Compressed air and nitrogen each enter a chemical cabinet through a shut-off valve on its roof. One of these pipes joins each valve to the building's line.

- Datum: the centre of the valve's mouth, which faces up.
- Valve end: a tube fitting for 12.7 mm tube, which goes in 15 mm.
- Building end: a 316L weld gland, 12.7 mm outside and 10.3 mm in the bore. Its axis is level and points to the rear. Its weld face is 439.5 mm above the datum and 200 mm behind it.
- Pressure: 7 bar at most (air); the nitrogen is at 2 bar.
- The nitrogen goes on to blanket high-purity solvent, so the bore must not rust or shed particles.
- Nothing may rise more than 1,020 mm above the datum.
- Cleanroom, 15 to 30 °C.
- 80 a year.

Both ends are given, one looking up and the other to the rear, so the pipe needs a single square bend. Bending it from one length of tube saves an elbow and two welds, each of which could leak or leave a rough bead in the bore.

The tube is 316L, like the gland it is butt-welded to, and is electropolished so that its surface stays clean. It measures 12.7 x 1.2 mm, which gives the gland's 10.3 mm bore and so no step at the weld. Strength doesn't set the wall: at 7 bar the hoop stress is 0.7 x 12.7 / (2 x 1.2) = 3.7 N/mm².

The upright leg is 454.5 mm to the corner, the 439.5 mm asked for plus 15 mm inside the valve's fitting. The level leg is 200 mm. With a bend radius of 40 mm, 414.5 mm and 160 mm of them stay straight, so the fitting grips round tube and the welding head has room.

The model, in CadQuery:

```python
"""Gas riser. The origin is the centre of its lower end, 15 mm below the valve's mouth; z is up and y to the rear."""

import cadquery as cq

TOP = 2065
SKIN = 1.5
ROOF = TOP + SKIN
GAS_TUBE = 12.7
GAS_RISER = (2612, 200)
GAS_VALVE_H = 76
PIPE_R = 40
GAS_WALL = 1.2
BORE = GAS_TUBE - 2 * GAS_WALL
MALE = 30

GAS_RISE = GAS_RISER[0] - ROOF - MALE - GAS_VALVE_H + 15

path = (
    cq.Workplane("YZ")
    .moveTo(0, 0)
    .lineTo(0, GAS_RISE - PIPE_R)
    .tangentArcPoint((PIPE_R, PIPE_R), relative=True)
    .lineTo(GAS_RISER[1], GAS_RISE)
)

result = (
    cq.Workplane("XY")
    .circle(GAS_TUBE / 2)
    .circle(BORE / 2)
    .sweep(path)
)
```
